A loose cloth tube covers the jointed body of a swimming robot, and each end must be closed watertight onto a rigid round seat, yet come off for repairs. The seat is 60 mm in diameter and runs at least 33 mm from a flange; 36 to 37 mm from that flange the body becomes a 70 mm square with 4 mm corners, over which the cloth begins. A band clamp 9 mm wide closes to 62.5 mm inside and does the sealing on the seat, while the cloth is to be glued on permanently over some 18 mm. The joining piece is stretched over the square body at each fitting and works in fresh water; four are needed a year.

The piece has to stretch over a square body and then seal on a smaller round seat, which calls for soft natural rubber. I press it between a core and a cavity, so that both faces and the wall thickness are controlled.

The wall is 1.6 mm. Between the 60 mm seat and the 62.5 mm clamp there is 1.25 mm, so the rubber is squeezed by 22 per cent. The grip is 59.6 mm inside, slightly under the seat, and stays straight for more than 11 mm, enough for the clamp.

From there a flare opens the bore to 95.4 mm, about the size over the square's rounded corners. Bends of 7 mm radius on the inside keep the rubber from creasing there. The last 17 mm or so are straight, as a band to glue the cloth to. In all the cuff is 50 mm long, so its wide end lies over the square body and carries the cloth past the step.

CAD program (OpenSCAD, mm):

```openscad
// Cuff.

$fn = 180;

CUFF_T = 1.6;
CUFF_R = 47.7;
CUFF_L = 50;
CUFF_FLARE = [15, 29];
CUFF_GRIP = 59.6;

function arc(centre, radius, from, to, steps = 20) =
    [for (i = [0:steps])
        let (a = from + (to - from) * i / steps)
        centre + radius * [cos(a), sin(a)]];

function reversed(points) = [for (i = [len(points) - 1:-1:0]) points[i]];

// The cuff's inside, from the small end: a grip, a flare, and the band that the sleeve is glued to.
function cuff_form(grow) =
    let (
        r = CUFF_GRIP / 2 + grow,
        big = CUFF_R + grow,
        start = CUFF_FLARE[0] - 0.45 * grow,
        end = CUFF_FLARE[1] - 0.45 * grow,
        lean = atan2(big - r, end - start),
        r_start = 7 - grow,
        r_end = 7 + grow
    )
    concat(
        [[r, 0]],
        arc([r + r_start, start - r_start * tan(lean / 2)], r_start, 180, 180 - lean),
        arc([big - r_end, end + r_end * tan(lean / 2)], r_end, -lean, 0),
        [[big, CUFF_L]]
    );

module cuff() {
    rotate_extrude()
        polygon(concat(cuff_form(CUFF_T), reversed(cuff_form(0))));
}

cuff();
```
